When the wearer of a cord-closed prosthetic hand relaxes, something has to open each digit again. That is this part's job, at the knuckle.

- It sits round a 4.34 mm bush, between the sides of a fixed bracket 6 mm apart.
- A link's eye passes in front, 3.2 mm from the knuckle's axis at its nearest.
- Fixed end: the underside of the bracket's web, 3.25 mm above the axis and from 4.5 to 11 mm behind it.
- Moving end: a flat in the digit, 2.95 mm from the axis. With the digit bent by 39° it lies ahead of the axis and runs toward the palm, leaning 10° back.
- Torque: at least 8 N mm with the digit straight, at most 30 N mm at 90°.
- Sweat and rain; many closings a day.
- 2000 a year, five to a hand.

A torsion spring fits the ring of space round the bush. I make it from 0.6 mm hard stainless wire. As fitted, with the digit bent by 39°, it has 8 turns and 100°, and a bore of 4.7 mm. Its outside of 5.9 mm keeps clear of the link's eye.

The coil is 5.7 mm long and goes between the bracket's sides. Closing the digit winds it up, which makes it tighter and longer: at full bend the bore is about 4.6 mm, still free of the bush, and the length about 5.8 mm.

The rate is about 52 N mm a turn. Wound up by 66° on a straight digit it gives 10 N mm, and at 90° of bend 23 N mm. At 39° of bend it is wound up by 105°, so it must be coiled with 8 turns less 5°, and a bore of 4.9 mm, before it is fitted. At 90° of bend the wire sees 32 × 23 / (π × 0.6³), or 1090 MPa, roughly half the strength of such wire.

Two straight legs of 7.5 mm leave the coil at a tangent, one back under the web and one down the digit's flat. No hooks are needed.

CAD program (CadQuery, mm):

```python
"""Knuckle spring. Torsion spring; closing the digit winds it up

Drawn as fitted to a digit bent by 39°, where it is wound up by 105°: this is not the shape to coil.
Z runs along the knuckle's axis, X up from the palm and Y ahead. The fixed leg is the one at z = 0.
"""

import cadquery as cq

WIRE, COILS, COIL_BORE, COIL_GAP, LEG = 0.6, 8, 4.7, 0.02, 7.5
SPRING_WRAP = 100
COIL_RADIUS = (COIL_BORE + WIRE) / 2
SPRING_TURN = 360 * COILS + SPRING_WRAP


def point(place, *xyz):
    return cq.Vector(*(place * cq.Location(cq.Vector(*xyz))).toTuple()[0])


def coil_place(angle):
    """The spring's wire at an angle of its coil; it runs along Y there."""
    turn = cq.Location(cq.Vector(0, 0, 0), cq.Vector(0, 0, 1), angle)
    return turn * cq.Location(cq.Vector(COIL_RADIUS, 0, (WIRE + COIL_GAP) * angle / 360))


halves = 2 * COILS
start, end, count = coil_place(0), coil_place(SPRING_TURN), 6 * halves
coil = cq.Edge.makeSpline(
    [point(coil_place(SPRING_TURN * k / count), 0, 0, 0) for k in range(count + 1)],
    tangents=[point(place, 0, 1, 0) - point(place, 0, 0, 0) for place in (start, end)],
    scale=False,
)
cuts = [coil.paramAt(k / halves) for k in range(halves + 1)]
turns = [coil.trim(u0, u1) for u0, u1 in zip(cuts, cuts[1:])]
wire = cq.Wire.assembleEdges([
    cq.Edge.makeLine(point(start, 0, -LEG, 0), turns[0].startPoint()),
    *turns,
    cq.Edge.makeLine(turns[-1].endPoint(), point(end, 0, LEG, 0)),
])

result = (
    cq.Workplane("ZX", origin=(COIL_RADIUS, -LEG, 0))
    .circle(WIRE / 2)
    .sweep(cq.Workplane(obj=wire), transition="transformed")
)
```
